An exoskeleton's thigh strut folds sideways on a lever. This part is the axle of that hinge.

Requirements, measured from the hinge's middle:

- The lever's lug reaches 11 each way and holds two plain polymer bushes of 6 mm bore. Each is 6 long with its flange, which stands 1 outside the lug.
- The strut's fork has two ears, from 12.6 to 22 each way, with holes of 6.03.
- The strut pushes the thigh with 40 N, 204 mm below, square to the fold. The hinge must carry that moment while it swings freely.
- It must stay in by itself, and come out with ordinary keys from either end.
- It is worn over clothes, with sweat and rain, and its ends show.
- 800 are needed a year.

The moment is 40 x 0.204 = 8.16 N m. The ears' middles are 34.6 apart, so each pushes with 236 N, about 8.3 outside a bush's middle. The bending is 236 x 8.3 = 1,960 N mm.

I make the pin 5.97 across and 44 long, flush with the fork, with a 3.3 hole right through. Its section modulus is about 19 mm³, so the stress is 103 MPa, low for hardened steel. The hole saves mass and serves as the tapping drill for M4 at both ends, 6.5 deep. A screw and washer at each end then hold the pin, and either can be undone. The hinge's swinging could work plain screws loose and let the pin walk out, so both go in with thread lock, of a grade that ordinary keys still undo. The threads begin 15.5 from the middle, outside the most bent part.

Polymer bushes want a hard, smooth shaft, and sweat calls for stainless: 420 gives both. The pin is sawn from bar, turned, drilled and tapped, hardened, centreless ground and passivated. Chamfers of 0.3 lead it into the bushes.

The model, in FreeCAD:

```python
"""Hinge pin."""

import FreeCAD as App
import Part
from FreeCAD import Vector

KNUCKLE_W = 44
HINGE_D = 6
HINGE_PLAY = 0.03
HINGE_THREAD_L = 6.5


pin = Part.makeCylinder((HINGE_D - HINGE_PLAY) / 2, KNUCKLE_W, Vector(0, 0, -KNUCKLE_W / 2))
pin = pin.makeChamfer(0.3, [e for e in pin.Edges if isinstance(e.Curve, Part.Circle)])
pin = pin.cut(Part.makeCylinder(3.3 / 2, KNUCKLE_W + 2, Vector(0, 0, -KNUCKLE_W / 2 - 1)))  # drilled through
for s in (-1, 1):  # M4 at both ends
    pin = pin.cut(Part.makeCylinder(4 / 2, HINGE_THREAD_L, Vector(0, 0, s * KNUCKLE_W / 2), Vector(0, 0, -s)))

result = pin
Part.show(result)
```
